This is the runner on which one side of a 13 kg drone lands. Each drone has two, so 40 a year.

Take the middle of the runner's axis as datum, with x along it and z up.
- Above it sits a printed block with a 22 mm round groove, from x −40 to 40. The block holds two M4 nuts at x ±20, z 20, for vertical screws from below.
- Bought rubber caps for 22 mm tube go on both ends. Their ribs touch the ground at z −17.
- The drone must stand on at least 300 mm of length.

Worst load: 255 N upward at one end. No metal may touch the ground. It lives outdoors, and must come off with a hex key when bent.

Groove and caps both call for a 22 mm round, so I take 22 × 1 mm tube in 6061-T6, sawn to 334 mm and anodised. With the caps on, it stands on about 331 mm.

A landing on the tip bends it over the block's edge: 255 N × 125 mm = 32 N·m, or 96 MPa. At the screw holes the moment is smaller but so is the section, and the stress is about 105 MPa. Both are under half of yield.

The screws must not stand out below. Each has a 4.5 mm hole in the top wall and an 8 mm hole under it, through which the 7 mm head passes. The head then bears inside the tube, clear of the ground, and a hex key reaches it from below. The holes are drilled in a jig, so that a spare fits any block.

CAD program (build123d, mm):

```python
"""Skid. Drawn about its middle, with the brief's x along z here, and its top toward +y."""

from build123d import *

STRUT_D, STRUT_WALL = 22, 1  # the tube's diameter and wall
SKID_L = 334
SKID_SCREW_X = 20
SKID_KEYHOLE = 8
ADD = Mode.ADD
CUT = Mode.SUBTRACT
PLANES = {"X": Plane.YZ, "Y": Plane.XZ, "Z": Plane.XY}


def both(half):
    return (-half, half)


def across(axis, at):
    """The sketch plane square to an axis: (y, z) for X, (x, z) for Y, (x, y) for Z."""
    return PLANES[axis].offset(-at if axis == "Y" else at)


def boss(axis, d, span, *places, mode=ADD):
    """Cylinders along an axis, at places on the plane across it."""
    with Locations(*[across(axis, sum(span) / 2).location * Pos(*place) for place in places or [(0, 0)]]):
        Cylinder(d / 2, abs(span[1] - span[0]), mode=mode)


def bore(axis, d, span, *places):
    boss(axis, d, span, *places, mode=CUT)


def tube(d, wall, span):
    boss("Z", d, span)
    bore("Z", d - 2 * wall, span)


with BuildPart() as skid:
    tube(STRUT_D, STRUT_WALL, both(SKID_L / 2))
    bore("Y", 4.5, both(STRUT_D), *[(0, z) for z in both(SKID_SCREW_X)])
    bore("Y", SKID_KEYHOLE, (-STRUT_D, 0), *[(0, z) for z in both(SKID_SCREW_X)])

result = skid.part
```
